This plate joins a screw-on lathe-type chuck to the slotted face of a rotary table, and centres it. Heights are from the table's face.

Table side:
- centre bore 12 mm, 10 deep;
- slots at 90 degrees, their throats open from 15 mm radius to the rim at 50 mm, with M6 T-nuts 16 mm long whose threads start at -1 and end at -8.5; screws are M6 x 12 cap screws.

Chuck side, measured up from the chuck's rear face:
- hub 28 mm across, plain 14 mm bore up to 10 mm, then M14 x 1 up to 18.5 mm;
- two M4 set screws through the hub at 3 mm, to stop unscrewing; their key comes in from the side, under a turning ring that starts at 7.5 mm.

Chuck top at most 60 mm above the table. Torque 2 N m either way. The work must run true within 0.15 mm in all. 1,500 a year.

Running true depends on spigot, seat and nose sharing one axis, so this is a turned part, with nose, register, seat and rim cut in one chucking. The spigot and the underside face the other way, so they are cut in a second one, with the plate held by that rim in soft jaws bored in place; this keeps the spigot on the nose's axis. C45 stands up to the chuck being screwed on and off.

The plate is 77 mm across and 10 mm thick, with an 11.97 mm spigot, 5 mm long, in the table. Two screws at 29.5 mm radius put the nuts well inside the slots. Their counterbores are 6.5 mm deep. That leaves a 3.5 mm seat, so the screws fill the nuts' threads, and sinks the heads 0.5 mm, so the set screws' key has a clear path.

The nose is 16.5 mm long, in three parts. First comes a 13.4 mm waist, 5 mm long, where the set screws bear; any burr they raise stays below the register. Then comes a plain register of 13.97 mm, 3.5 mm long, which does the centring. The last 8 mm are M14 x 1, of which 6.5 mm engage; the thread only pulls the hub onto the plate.

The part in CadQuery (millimetres):

```python
"""Adapter plate."""

import cadquery as cq

EDGE = 0.5
CENTRE_D = 12
ADAPTER_D, ADAPTER_T, ADAPTER_SCREW_R, ADAPTER_BORE_H, ADAPTER_EDGE = 77, 10, 29.5, 6.5, 0.8
SPIGOT_L = 5
SPIGOT_PLAY = 0.03
NOSE_D = 14
NOSE_L = 16.5
NOSE_EDGE = 0.8
WAIST_D = 13.4
WAIST_L = 5


def rod(d, length, edge=EDGE):
    return cq.Workplane("XY").circle(d / 2).extrude(length).edges("%CIRCLE").chamfer(edge)


ADAPTER_SCREWS = [(ADAPTER_SCREW_R, 0), (-ADAPTER_SCREW_R, 0)]

waist = cq.Workplane("XY").circle(WAIST_D / 2).extrude(ADAPTER_T + WAIST_L)
nose = (
    cq.Workplane("XY", origin=(0, 0, ADAPTER_T + WAIST_L))
    .circle((NOSE_D - SPIGOT_PLAY) / 2)
    .extrude(NOSE_L - WAIST_L)
    .faces(">Z")
    .edges()
    .chamfer(NOSE_EDGE)
)

adapter = (
    rod(ADAPTER_D, ADAPTER_T, ADAPTER_EDGE)
    .union(rod(CENTRE_D - SPIGOT_PLAY, 2 * SPIGOT_L).translate((0, 0, -SPIGOT_L)))
    .union(waist)
    .union(nose)
    .copyWorkplane(cq.Workplane("XY", origin=(0, 0, ADAPTER_T)))
    .pushPoints(ADAPTER_SCREWS)
    .cboreHole(6.6, 11, ADAPTER_BORE_H)
)

result = adapter
```
